A robot's tilting hand hangs between two cheeks. On one side its reducer is screwed and dowelled to the cheek, and something has to bring the two into line first. That is your part. It goes in from outside, once the hand is already between the cheeks, and must come out the same way for repair.

Datum is the cheek's inner face, where the reducer bears. The aluminium cheek is 18 mm thick there, with a 50 mm bore right through. The reducer has a matching recess, 50 mm across and 6 deep. A gear turns 2 mm beyond the cheek's outer face. A 24 mm shaft is later passed through the middle; its key reaches 12.9 mm from the axis.

Screws and dowels take the torque, so you only centre. It lives in gear oil. 300 a year.

One ring through both bores does the job. It reaches 5.5 mm into the 6 mm recess, so it can't bottom, and ends flush with the cheek's outer face, clear of the gear.

The two halves need different fits. In the cheek it has to stay put: 50.05 mm, a press fit. In the reducer it has to slide home: 49.97 mm. The smaller diameter runs on for 1 mm into the cheek, so that the tight part never touches the recess. Both seats are ground, because their common axis is the whole purpose.

The 32 mm bore passes the shaft's key with 3 mm to spare. Inside it is a groove of 38 mm, 6 mm wide, where a puller's claws take hold; without it nothing could grip a flush ring. The wall under the groove is still 6 mm. C45 turned from bar is ample for a piece that only locates.

The part in CadQuery (millimetres):

```python
"""Centring bush."""

import cadquery as cq

PRESS = 0.05  # a ground shaft over its H7 hub
LEAD = 0.8  # lead-in chamfers
RIGHT_CHEEK = dict(floor=165)
A5_OUTPUT = 147
CENTRING_D = 50
CENTRING_BORE = 32
CENTRING_DEEP = 6
PULLER_GROOVE = (38, 154, 160)
CENTRING_STEPS = [(CENTRING_D - 0.03, A5_OUTPUT - CENTRING_DEEP + 0.5, A5_OUTPUT + 1), (CENTRING_D + PRESS, A5_OUTPUT + 1, RIGHT_CHEEK["floor"])]


def stepped(steps, edge=LEAD):
    """The outline of a shaft from its steps (diameter, from, to), with chamfered ends; a gap between two steps is a cone."""
    points = [(d / 2, z) for d, *ends in steps for z in ends]
    (r0, z0), (r1, z1) = points[0], points[-1]
    return [(r0 - edge, z0), (r0, z0 + edge), *points[1:-1], (r1, z1 - edge), (r1 - edge, z1)]


def bore_profile(d, z0, z1):
    return [(d / 2 + LEAD, z1), (d / 2, z1 - LEAD), (d / 2, z0 + LEAD), (d / 2 + LEAD, z0)]


def make_centring_bush():
    """It goes through the cheek into the reducer's recess, once the hand lies between the cheeks.

    Z points outward along the bore; the cheek's inner face is at z = 147, its outer face at 165.
    """
    sleeve = (
        cq.Workplane("XZ")
        .polyline(stepped(CENTRING_STEPS) + bore_profile(CENTRING_BORE, CENTRING_STEPS[0][1], CENTRING_STEPS[-1][2]))
        .close()
        .revolve(360, (0, 0, 0), (0, 1, 0))
    )
    d, z0, z1 = PULLER_GROOVE
    groove = cq.Workplane("XY").workplane(offset=z0).circle(d / 2).extrude(z1 - z0)
    return sleeve.cut(groove)


result = make_centring_bush()
```
